- Lifting rear roof of a floor-cleaning robot; it gives access to both water tanks.
- Datum: the drive axle's middle, at the floor.
- It continues the body's curved roof: about 1,127 mm high at its front, falling to the side and tail walls, whose top edge is level at 935 mm. There the body is about 760 mm wide and ends about 350 mm behind the datum.
- A sponge strip, 8 mm wide and 5.5 high, seals that edge in a 4 mm gap.
- Its front edge follows a fixed roof band: 183 mm ahead of the datum at the middle, curving to about 250 at the sides.
- Two hinges, 8 N m of friction each, on an axis 290 mm ahead and 1,078 high; it opens 65 degrees and must stay where it's left. Their arms end in a pad, 220 × 130 mm, under the roof.
- Spray; 150 a year.

Weight matters first, since the hinges must hold the hood at any angle. About 0.5 m² of 3.5 mm ABS weighs 1.8 kg. Its middle lies some 350 mm behind the axis, so it pulls with about 6 N m against the hinges' 16, and leaves room for the arms and the pad.

A large, open, shallow shell with no undercut is what vacuum forming does best. The outside takes the body's surface, and the lower rim is trimmed level at 939 mm, which leaves the 4 mm gap and squeezes the sponge by 1.5. The front edge is milled afterwards, because its curve has to follow the band and a formed edge would vary too much.

There are no holes. The pad is bonded underneath, so no screw shows or leaks on the roof. The hood is painted with the body.

The model, in CadQuery:

```python
"""Hood."""

import math
import cadquery as cq

PLAN = [(0, -974), (166, -964), (337, -903), (406, -800), (411, -585), (419, -250), (412, -50), (402, 140), (383, 320), (187, 338), (0, 338)]
PLAN_HALF, WAIST = 416, -250
BODY_ROWS = [(100, 428, -960, 352), (250, 422, -967, 345), (400, 416, -974, 338), (550, 409, -954, 332), (670, 403, -925, 340), (735, 400, -908, 335), (810, 398, -880, 425),
             (920, 392, -828, 378), (1015, 352, -765, 290), (1088, 272, -712, 130), (1122, 160, -630, -60), (1129, 40, -350, -200), (1129, -80, -70, -340)]
WALL = 3.5
HOOD_Z = 935
HOOD_GAP = 4
HOOD_RIM = HOOD_Z + HOOD_GAP
HOOD_EDGE = [(100, -183, 1500), (245, -194, 600), (330, -214, 180), (375, -241, 60), (405, -282)]  # follows the band, as (x, y, corner radius)
HOOD_ROW = 5  # the body is built from this row up
HOOD_LAP = (4, 16)  # and round the tail between these points of the plan
SECTIONS = 20  # loft steps from row to row


def prism(corners, height):
    """A prism over the closed outline through (u, v) or (u, v, corner radius)."""
    path = cq.Workplane("XY")
    for i, (u, v, *rounding) in enumerate(corners):
        corner = start = cq.Vector(u, v)
        if rounding:
            radius = rounding[0]
            back, ahead = ((cq.Vector(*c[:2]) - corner).normalized() for c in (corners[i - 1], corners[(i + 1) % len(corners)]))
            half = back.getAngle(ahead) / 2
            start, end = (corner + way * (radius / math.tan(half)) for way in (back, ahead))
            middle = corner + (back + ahead).normalized() * (radius / math.sin(half) - radius)
        path = path.lineTo(start.x, start.y) if i else path.moveTo(start.x, start.y)
        if rounding:
            path = path.threePointArc((middle.x, middle.y), (end.x, end.y))
    return path.close().extrude(height)


def both_halves(half):
    return [*half, *[(-c[0], *c[1:]) for c in half[::-1]]]


def block(xs, ys, zs):
    return cq.Workplane("XY", origin=(xs[0], ys[0], zs[0])).box(xs[1] - xs[0], ys[1] - ys[0], zs[1] - zs[0], centered=False)


WIDE = (-1300, 1300)
HALF_LAP = [(x / PLAN_HALF, min(y - WAIST, 0) / (WAIST - PLAN[0][1]), max(y - WAIST, 0) / (PLAN[-1][1] - WAIST)) for x, y in PLAN]
LAP = HALF_LAP + [(-x, fore, aft) for x, fore, aft in HALF_LAP[-2:0:-1]]


def spline(points, u):
    """A point of the uniform cubic B-spline over these control points."""
    i = min(max(math.floor(u), 0), len(points) - 4)
    t = u - i
    weights = ((1 - t) ** 3, 3 * t**3 - 6 * t * t + 4, -3 * t**3 + 3 * t * t + 3 * t + 1, t**3)
    return [sum(w * c for w, c in zip(weights, column)) / 6 for column in zip(*points[i:i + 4])]


def lofted(rows):
    """The surface over these rows: s rises through the rows, t runs round the plan from the nose."""
    def surface(s, t):
        z, half, nose, tail = spline(rows, s)
        x, fore, aft = spline([LAP[-1], *LAP, *LAP[:2]], t % len(LAP))
        return cq.Vector(half * x, WAIST + (WAIST - nose) * fore + (tail - WAIST) * aft, z)
    surface.top = len(rows) - 3
    return surface


BODY = lofted(BODY_ROWS)


def normal(surface, s, t, step=0.002):
    return (surface(s, t + step) - surface(s, t - step)).cross(surface(s + step, t) - surface(s - step, t)).normalized()


def net(surface, out, rise, run):
    """Points that stand out from a surface, four by four to a patch; rise and run are (from, to, patches)."""
    ss, ts = ([a + (b - a) * k / (3 * n) for k in range(3 * n + 1)] for a, b, n in (rise, run))
    return [[surface(s, t) + normal(surface, s, t) * out for t in ts] for s in ss]


def poles(line):
    """The Bezier poles of each cubic span through a line of points."""
    return [[a, (b * 18 - a * 5 - c * 9 + d * 2) / 6, (c * 18 - d * 5 - b * 9 + a * 2) / 6, d] for a, b, c, d in (line[k:k + 4] for k in range(0, len(line) - 1, 3))]


def bezier(span, u):
    """A point of the cubic Bezier curve over four poles."""
    a, b, c, d = span
    return a * (1 - u) ** 3 + b * (3 * u * (1 - u) ** 2) + c * (3 * u * u * (1 - u)) + d * u**3


def ring(line):
    """A wire through a line of points, closed straight across the body."""
    edges = [cq.Edge.makeBezier(span) for span in poles(line)]
    return cq.Wire.assembleEdges(edges + [cq.Edge.makeLine(line[-1], line[0])])


def patches(points):
    """The faces round the body, lofted from row to row."""
    faces = []
    for band in zip(*(poles(column) for column in zip(*points))):
        rings = [ring([bezier(span, k / SECTIONS) for span in band]) for k in range(SECTIONS + 1)]
        faces += [face for face in cq.Solid.makeLoft(rings).Faces() if face.geomType() != "PLANE"]
    return faces


def cap(faces, z):
    """The flat end that closes these faces at height z."""
    edges = [edge for edge in cq.Compound.makeCompound(faces).Edges() if abs(edge.Center().z - z) < 1e-3]
    return cq.Face.makeFromWires(cq.Wire.assembleEdges(edges))


def skin(surface, out=0):
    """The body around the hood as one solid, grown or shrunk by out."""
    points = net(surface, out, (HOOD_ROW, surface.top, surface.top - HOOD_ROW), (0, len(LAP), len(LAP)))
    for end in (0, -1):
        points[end] = [cq.Vector(p.x, p.y, points[end][0].z) for p in points[end]]
    points = [row[3 * HOOD_LAP[0]:3 * HOOD_LAP[1] + 1] for row in points]
    faces = patches(points)
    ends = [cap(faces, points[end][0].z) for end in (0, -1)]
    return cq.Workplane(obj=cq.Solid.makeSolid(cq.Shell.makeShell(faces + ends)))


hood = (
    block(WIDE, (HOOD_EDGE[-1][1] + 10, WIDE[1]), (HOOD_RIM, WIDE[1]))
    .cut(prism(both_halves(HOOD_EDGE), WIDE[1]))
    .intersect(skin(BODY), clean=False)
    .cut(skin(BODY, -WALL), clean=False)
)

result = hood
```
